A router's electrics, about 5 kg, sit on one carrier that lifts out of a drawer fully wired; 120 a year. Positions are x/y in mm from its middle. It rests on M4 posts at −60/−245, −60/217, 165/−245, 165/217, −165/25 and 165/−30, with 6 mm free beneath. From above it takes a board at −125/235 (M3 holes 90 x 70 mm apart), four drivers at x −166, −127, −88 and −49, y 117 (holes ±50 in y), two rails at −98/24 and 80/95 (±28 in y), a filter at 80/−40 (±31 in x), an inverter at −72/−137 (±70/±26), a cable post at 160/−85 (±22 in y) and an earth point at 136/52; a supply with threads at x −156 and −21, y −78 and −28, and a stop box with threads at −154/−255 and −118/−219, are open only from below.

With 6 mm free underneath, nobody can hold a nut there. So most units are screwed from above into captive nuts, pressed into 20 holes of 5.4 mm, and can be changed with the drawer open.

The plate is 2 mm DC01 steel, 360 x 564 mm, cut by laser with every hole in the same run. Nuts, standoffs and earth stud are pressed into the bare sheet, because a coat would narrow their holes and part the stud from the steel; then the plate is powder coated with the threads masked. Steel sheet holds pressed-in nuts well, and 2 mm is stiff enough for 5 kg on six posts.

The other holes follow their fittings: 4.2 mm for the board's four pressed-in standoffs, 4 mm for an earth stud, and 4.5 mm for the posts' screws.

The supply and the stop box have threads in their own bases, so their six screws come from below. To change either, the plate must be lifted first. The four corners are rounded to 5 mm for the hands that do it.

CAD program (OpenSCAD, mm):

```openscad
/*
Device plate, with its middle at x = y = 0 and its underside at z = 0.

DECK_SCREWS, DECK_STUD and every _AT count from a point in the machine, from which the plate's middle lies at -510/5; on_deck turns them into places from the plate's middle.
The other screws and holes count from the middle of their own fitting.
*/

$fn = 96;

CLEAR = 4.5;  // M4
CLINCH_HOLE = 5.4;  // self-clinching nuts M4
STANDOFF_HOLE = 4.2;  // M3

// device plate: middle and size
DECK_X = -510;
DECK_Y = 5;
DECK_W = 360;
DECK_L = 564;
DECK_T = 2;
DECK_R = 5;  // corner radius

DECK_SCREWS = [for (x = [-570, -345], y = [-240, 222]) [x, y], [-675, 30], [-345, -25]];
DECK_STUD = [-374, 57];  // earth
DECK_STUD_HOLE = 4;
CONTROL_AT = [-635, 240];
CONTROL_HOLES = [for (x = [-45, 45], y = [-35, 35]) [x, y]];
DRIVER_AT = [-676, 122];
DRIVER_PITCH = 39;
DRIVER_SCREW = 50;
DRIVERS = [for (k = [0:3]) DRIVER_AT + [k * DRIVER_PITCH, 0]];
DIN_SCREW = 28;
BREAKER_AT = [-608, 29];
SWITCHGEAR_AT = [-430, 100];  // second rail
SUPPLY_AT = [-606, -48];
SUPPLY_SCREWS = [for (x = [-60, 75], y = [-25, 25]) [x, y]];
INVERTER_AT = [-582, -132];
INVERTER_SCREWS = [for (x = [-70, 70], y = [-26, 26]) [x, y]];
STOP_BOX_AT = [-646, -232];
STOP_BOX_SCREWS = [[-18, -18], [18, 18]];
FILTER_AT = [-430, -35];
FILTER_SCREW = 31;
ARM_AT = [-350, -80];
ARM_SCREW = 22;

function shifted(points, by) = [for (p = points) p + by];

DEVICE_SCREWS = concat(
    [for (p = DRIVERS, s = [-1, 1]) p + [0, s * DRIVER_SCREW]],
    shifted(INVERTER_SCREWS, INVERTER_AT),
    [for (s = [-1, 1]) FILTER_AT + [s * FILTER_SCREW, 0]]
);
DECK_NUTS = concat(
    DEVICE_SCREWS,
    [for (p = [BREAKER_AT, SWITCHGEAR_AT], s = [-1, 1]) p + [0, s * DIN_SCREW]],
    [for (s = [-1, 1]) ARM_AT + [0, s * ARM_SCREW]]
);
DECK_FROM_BELOW = concat(
    shifted(SUPPLY_SCREWS, SUPPLY_AT),
    shifted(STOP_BOX_SCREWS, STOP_BOX_AT)
);

module plate_outline(w, l, radius) {
    offset(r = radius)
        square([w - 2 * radius, l - 2 * radius], center = true);
}

module plain_holes(points, d) {
    for (p = points)
        translate(p)
            circle(d = d);
}

module on_deck() {
    translate([-DECK_X, -DECK_Y])
        children();
}

module plate() {
    linear_extrude(height = DECK_T)
        difference() {
            plate_outline(DECK_W, DECK_L, DECK_R);
            on_deck() {
                plain_holes(DECK_SCREWS, CLEAR);
                plain_holes(DECK_FROM_BELOW, CLEAR);
                plain_holes(shifted(CONTROL_HOLES, CONTROL_AT), STANDOFF_HOLE);
                plain_holes(DECK_NUTS, CLINCH_HOLE);
                plain_holes([DECK_STUD], DECK_STUD_HOLE);
            }
        }
}

plate();
```
